The motor needs a label for its ratings and wiring. The printed block takes 38 by 27 mm.

It goes on one flat side of the steel stator stack, which is painted. That side is 92 mm long and 36.8 mm wide between the corner recesses, and its long edges are rounded to 1 mm. Two shallow grooves run along it, 10 mm either side of the middle, 2.4 mm wide and about 0.3 mm deep. A warning sticker covers the first 10 mm at the shaft end.

The case can reach 90 °C, and hands and oily rags will rub the print. We use 30,000 a year.

Paper would not last at 90 °C under oily rags, so the label is adhesive polyester film, 0.1 mm thick, cut on a steel-rule die.

It measures 43 by 31.5 mm, which leaves a margin of just over 2 mm round the printed block. Across the stack it stops 2.6 mm short of each recess and so stays off the rounded edges, where a film starts to lift. The grooves are narrow enough for the film to bridge. The corners are rounded to 2 mm, since a sharp corner is the first to peel when it is rubbed.

The model, in OpenSCAD:

```openscad
// Rating label.

$fn = 96;

FILM = 0.1;
LABEL_L = 43;
LABEL_W = 31.5;
LABEL_R = 2;

module outline() {
    offset(r = LABEL_R)
        square([LABEL_L - 2 * LABEL_R, LABEL_W - 2 * LABEL_R], center = true);
}

linear_extrude(height = FILM)
    outline();
```
